The hub carries a rover wheel's axle in two ball bearings and closes a greased gear case. Six are wanted, one for each wheel of a single machine.

Datum: the hub's inner end, z outward along the axle. The bearings, 8 x 16 x 5 mm, have their outer faces at z = 0 and z = 27. A 17 mm spacer between the inner rings sets their distance. The gear case has a 22 mm bore and a flat face at z = 2, with screw pilots of 2.3 mm at (±12.5, -6.5) and (±12.5, 9) from the axis. Two open 5 mm holes in that face, at (±8.5, 12), must be covered to keep the grease in.

From z = 12 outward the wheel's rim turns round the hub, with 43 mm clear inside. The tyre's middle is at z = 31. It brings 30 N upward and 24 N sideways, the latter 48 mm below the axis.

The outer bearing gets the most: 30 × 28.5 / 22 + 24 × 48 / 22 = 91 N. That is little for aluminium. What decides the process is the fit: the 15.99 mm seats hold the 16 mm bearings by a light press and must share one axis, so the hub is turned.

The inner seat is 5 mm deep and the outer one 5.3 mm. The shoulders are therefore 16.7 mm apart, less than the 17 mm spacer, and the spacer alone sets the bearings. Equal seats would let the outer rings fight it.

A 21.9 mm pilot, 2 mm long, centres the hub in the case. The flange is 37 mm across, because the open holes reach 17.2 mm from the axis. It is 3 mm thick and has four 3.4 mm screw holes. The 20 mm barrel leaves 2 mm of wall round the bearings and room for the screw heads beside it.

The model, in OpenSCAD:

```openscad
// Hub. Along +z from the pilot's end. The outer seat is deeper, so that the spacer alone sets the bearings apart.

$fn = 96;
eps = 0.01;

EDGE = 0.3;
CLEAR_M3 = 3.4;
HUB_PILOT_D = 21.9;
HUB_PILOT_LONG = 2;
HUB_FLANGE_D = 37;
HUB_FLANGE_T = 3;
HUB_D = 20;
HUB_LONG = 27;
HUB_BORE = 14;
HUB_FLOAT = 0.3;
HUB_SCREWS = [for (x = [-12.5, 12.5], y = [-6.5, 9]) [x, y]];
BEARING_D = 16;
BEARING_W = 5;
BEARING_SEAT = BEARING_D - 0.01;

pilot = HUB_PILOT_D / 2;
flange = HUB_FLANGE_D / 2;
barrel = HUB_D / 2;
seat = BEARING_SEAT / 2;
top = HUB_PILOT_LONG + HUB_FLANGE_T;
far = HUB_LONG - BEARING_W - HUB_FLOAT;

// A profile of (radius, z) corners, revolved about z.
module turned(profile) {
    rotate_extrude()
        polygon(profile);
}

module hub() {
    difference() {
        turned([
            [seat + EDGE, 0], [pilot - EDGE, 0], [pilot, EDGE], [pilot, HUB_PILOT_LONG],
            [flange, HUB_PILOT_LONG], [flange, top], [barrel, top],
            [barrel, HUB_LONG - EDGE], [barrel - EDGE, HUB_LONG],
            [seat + EDGE, HUB_LONG], [seat, HUB_LONG - EDGE], [seat, far],
            [HUB_BORE / 2, far], [HUB_BORE / 2, BEARING_W], [seat, BEARING_W], [seat, EDGE]
        ]);
        for (p = HUB_SCREWS)
            translate([p[0], p[1], HUB_PILOT_LONG - eps])
                cylinder(d = CLEAR_M3, h = HUB_FLANGE_T + 2 * eps);
    }
}

hub();
```
